At each end of a mast's 90° fold a microswitch must stop the motor, and one of these on the pivot shaft works each switch. The shaft is 29.95 mm in diameter. The switch's round-tipped plunger, 4 mm across, points at the shaft's axis with its tip 24 mm from it. It must be pushed in about 1.2 mm at its own end of the travel and left alone at the other. The angle is set on the finished mast, and must then hold against road shaking. Each has 9.3 mm of shaft length, and the switch body begins 27.5 mm from the axis. The mechanism sees damp and frost. With two in each product, 1,000 are needed a year.

Setting the angle on the finished mast rules out a key or a pin, so the cam clamps the shaft. It is a 9 mm thick ring of 6061-T6 with a 30 mm bore, a 1.5 mm slit through one side, and an M3 screw across the slit with its head sunk in a recess.

The rim has a radius of 24 mm and one lobe that rises 2 mm, to 26 mm, which clears the switch body by 1.5 mm. The flank spreads the rise over 27°. Set 10° short of the nose at the end of travel, the lobe has lifted the plunger 1.2 mm and still has some rise left.

Slit and screw lie opposite the lobe, where the plunger never runs in a 90° swing. The cam is milled and hard-anodised to 40 µm against the plunger's rubbing. About half of the coat grows outward, which takes 0.04 mm off the bore and would take 0.08 mm off the thread's pitch diameter. So the bore is milled to 30.04 mm, to finish at 30 mm with 0.05 mm of play on the shaft, and the M3 thread is masked.

The part in OpenSCAD (millimetres):

```openscad
// Fold cam.

$fn = 192;

CLEAR = 3.4;
PIVOT_D = 30;
CAM_R = 24;
CAM_LIFT = 2;
CAM_NOSE = 8;
CAM_T = 9;
// a screw across the slit clamps each cam where it is set
CAM_SLIT = 1.5;
CAM_SCREW = [-19.5, 6.5];
CAM_SINK = 6;

eps = 0.01;

module cam_seat() {
    translate([CAM_SCREW.x, CAM_SCREW.y, CAM_T / 2])
        rotate([-90, 0, 0])
            children();
}

module cam_outline() {
    far = CAM_R + CAM_LIFT - CAM_NOSE;
    hull() {
        circle(r = CAM_R);
        translate([far, 0])
            circle(r = CAM_NOSE);
    }
}

module pivot() {
    translate([0, 0, -eps])
        cylinder(d = PIVOT_D, h = CAM_T + 2 * eps);
}

module slit() {
    translate([-CAM_R - eps, -CAM_SLIT / 2, -eps])
        cube([CAM_R + eps, CAM_SLIT, CAM_T + 2 * eps]);
}

module sink() {
    cam_seat()
        linear_extrude(CAM_R)
            hull()
                for (x = [-2 * CAM_SINK, 0])
                    translate([x, 0])
                        circle(d = CAM_SINK);
}

module clearance() {
    cam_seat()
        translate([0, 0, -CAM_SCREW.y])
            cylinder(d = CLEAR, h = CAM_SCREW.y + eps);
}

module thread() {
    cam_seat()
        translate([0, 0, -CAM_R])
            cylinder(d = 3, h = CAM_R);
}

difference() {
    linear_extrude(CAM_T)
        cam_outline();
    pivot();
    slit();
    sink();
    clearance();
    thread();
}
```
